Design the lower half of the left-hand grip on the pallet truck's handle head. Bare hands hold it whenever staff walk the truck, and 200 are needed yearly.

Datum: the head's middle plane, the seam plane between the grip's halves, and the centre of the root.
- Head: flat flank, 39 out. Two M5 screws from inside the head clamp the root to it, 14 below the seam and 22 to each side. Their threads are in a steel plate, 4 thick, which lies inside the root and reaches 27 below the seam and 36 to each side.
- Shape: an open loop. It leaves the root, which is about 90 long, runs out to about 209 and returns forward to a free end at 78 out, 94 forward. Where it is held it should be about 35 thick with its upper half.
- Upper half: same outline at the seam, with a rebate 2 deep that starts 1.5 inside the edge. It has pilot holes for 3.5 screws at 112 out and 84 forward, 180 and 25 forward, 130 and 50 back.

One hand may pull with 400 N at 180 out.

A hollow, curved, warm-to-touch shape that repeats for years suits injection moulding. PA6 with 30% glass is stiff enough for a lever. The part is a 3 mm shell, open at the seam, so a two-plate tool releases it.

Strength comes from closing the section. A lip, 1.3 wide and 2 high, stands on the inner half of the wall and enters the upper half's rebate, for an ultrasonic weld all round. A lip 1.5 wide would fill the rebate without play and leave the melt no room, so its outer face stands back by 0.2. A flat top wouldn't start the melt, so a pointed ridge, 0.5 high and 1 wide at its foot, runs along it. The ridge's section of 0.28 mm² finds room in the 0.4 mm² beside the lip, so the seam can close. The closed oval 118 out is about 52 × 40; 400 N at 62 mm on 3.7 cm³ is 7 MPa. The thinner bend, 184 out and 34 back, bears more: a pull square to the seam, 25 forward, bends it at 40 mm on 1.7 cm³ and twists it at 44 mm, together about 13 MPa. Damp PA6 with 30% glass bears some 100. The weld is the weaker place. At that bend the twist puts 14 N/mm on it and the pull 9; on a lip 1.3 wide that is 18 MPa in shear. No glass crosses the weld, and PA6 freezes fast on a ridge, so its strength is still open: the first welded grips, without their three screws, must bear twice the 400 N at 180 out before any is delivered.

Three screws back up the weld. They sit in 7.8 wells from below, in 11.6 bosses, so no head touches the palm.

For draft, the sections' middles lie 1 mm beyond the seam and the end walls lean. Inside corners of the end walls are rounded with half the wall. The free end's outer rim is rounded by 2, since a bare hand can meet it there and a sharp one would hurt. The outer corners of the lip and its ridge are rounded there too, by 1.5: a sharp lip would come within about 0.1 of the rounded skin, and its rebate would break through. The upper half's designer is asked for the same 2 on the rim and 1.5 in the rebate's corners, so that the rim is round on both sides of the seam and about 0.5 of wall stays outside the rebate. At the front of that rim the flank slants, and for some 10 mm the shell and its lip are only about half as thick as elsewhere; the pull at 180 out doesn't load them there. The root's two 5.5 holes run across the tool's opening, so they are drilled afterwards and save a slide.

The model, in CadQuery:

```python
"""Grip base A. The left grip's lower half, drawn upside down: x runs out from the head's middle plane, y back from the root's centre, z down from the seam."""

import math
import cadquery as cq

HEAD_HALF = 39
HEAD_WALL = 3
CLEAR = {3: 3.4, 4: 4.5, 5: 5.5, 6: 6.6, 8: 9, 10: 11, 12: 13.5, 16: 17.5}


def tan(angle):
    return math.tan(math.radians(angle))


DRAFT = 0.6
GRIP_HOLES = [(-22, 14), (22, 14)]  # along the head, above the seam
GRIP_BOSSES = [(112, -84), (180, -25), (130, 50)]
GRIP_ROWS = [(78, -94, 17, 17), (112, -84, 17, 17), (150, -59, 17, 17), (180, -25, 16, 16), (193, 8, 16, 16), (184, 34, 16, 15), (158, 44, 18, 16), (118, 36, 26, 20),
             (82, 19, 35, 28), (59, 8, 41, 32), (HEAD_HALF, 0, 45, 35)]  # x and y in the seam plane, half width, height
GRIP_STEP = 1.5, 2  # the lower half's lip, which stands in a rebate of the upper half all round the seam: width with its play, height
WELD_PLAY, WELD_RIDGE = 0.2, (0.5, 1, 0.1)  # play at the lip's outer face; the ridge on its top: height, width at foot and tip
RIM_R, LIP_R = 2, 1.5  # at the free end: the outer rim, which bare hands meet; the corners of lip, ridge and rebate inside it


def studs(points, d, z0, z1):
    """Drafted bosses or core pins, d across at z0."""
    tip = d - 2 * abs(z1 - z0) * tan(DRAFT)
    stud = cq.Solid.makeCone(d / 2, tip / 2, abs(z1 - z0), cq.Vector(0, 0, z0), cq.Vector(0, 0, z1 - z0))
    return cq.Workplane("XY").pushPoints(points).eachpoint(lambda loc: stud.moved(loc))


def grip_body(wall):
    """Half a loop grip above its seam, drawn in by wall. The sections' middles lie under the seam and the ends lean, for draft."""
    line = [cq.Vector(x, y, -1) for x, y, _, _ in GRIP_ROWS]
    ways = [
        cq.Vector(1, 0, -tan(1)),
        *[(b - a).normalized() + (c - b).normalized() for a, b, c in zip(line, line[1:], line[2:])],
        cq.Vector(-1, 0, tan(1)),
    ]
    ways[-4:-1] = [cq.Vector(-1, 0, 0)] * 3  # the wing's sections stand square
    for k in (0, -1):
        line[k] = line[k] + cq.Vector(wall, 0, 0)
    sections = []
    for centre, way, (_, _, wide, high) in zip(line, ways, GRIP_ROWS):
        plane = cq.Plane(origin=centre, xDir=cq.Vector(0, 0, 1).cross(way), normal=way)
        sections.append(
            cq.Workplane(plane)
            .ellipseArc(wide + 1.1 - wall - (wide > high), high + 1 - wall, -12, 192, startAtCurrent=False)
            .close()
            .val()
        )
    above = cq.Workplane("XY").box(600, 600, 100, centered=(True, True, False))
    body = cq.Workplane(obj=cq.Solid.makeLoft(sections)).intersect(above)
    # the rims of root and free end
    ends = (
        body.edges()
        .filter(lambda e: e.Center().z > 1 and e.BoundingBox().xlen < 2)
        .sort(lambda e: e.Center().x)
    )
    if wall == HEAD_WALL:  # the inside corners of both end walls
        return ends.fillet(wall / 2)
    # outside and in the weld, only the free end: the root lies against the head
    return ends[-1].fillet(LIP_R if wall else RIM_R)


def grip_seam(wall):
    return grip_body(wall).faces("<Z").wires().val()


def weld_ridge():
    """Runs along the middle of the lip's top and starts the melt."""
    high, foot, tip = WELD_RIDGE
    middle = HEAD_WALL - (GRIP_STEP[0] - WELD_PLAY) / 2
    outer, inner = [
        cq.Workplane(obj=cq.Solid.makeLoft(
            [grip_seam(middle + side * w / 2).translate(cq.Vector(0, 0, -GRIP_STEP[1] - z)) for z, w in ((0, foot), (high, tip))],
            True,
        ))
        for side in (-1, 1)  # its outer flank, then its inner one
    ]
    return outer.cut(inner)


def moulded_grip():
    bosses = grip_body(HEAD_WALL / 2).intersect(studs(GRIP_BOSSES, 11.6, 30, 0))
    # welded all round, the halves are one closed section
    lip = (
        cq.Workplane("XY")
        .newObject([grip_seam(HEAD_WALL - GRIP_STEP[0] + WELD_PLAY), grip_seam(HEAD_WALL)])
        .toPending()
        .extrude(-GRIP_STEP[1])
    )
    return (
        grip_body(0)
        .cut(grip_body(HEAD_WALL))
        .union(bosses)
        .cut(studs(GRIP_BOSSES, 7.8, 25, HEAD_WALL))
        .cut(studs(GRIP_BOSSES, 3.9, 0, HEAD_WALL + 1))
        .union(lip)
        .union(weld_ridge())
    )


def grip_half():
    screws = (
        cq.Workplane("YZ", origin=(HEAD_HALF - 1, 0, 0))
        .pushPoints(GRIP_HOLES)
        .circle(CLEAR[5] / 2)
        .extrude(HEAD_WALL + 2)
    )
    return moulded_grip().cut(screws)


result = grip_half()
```
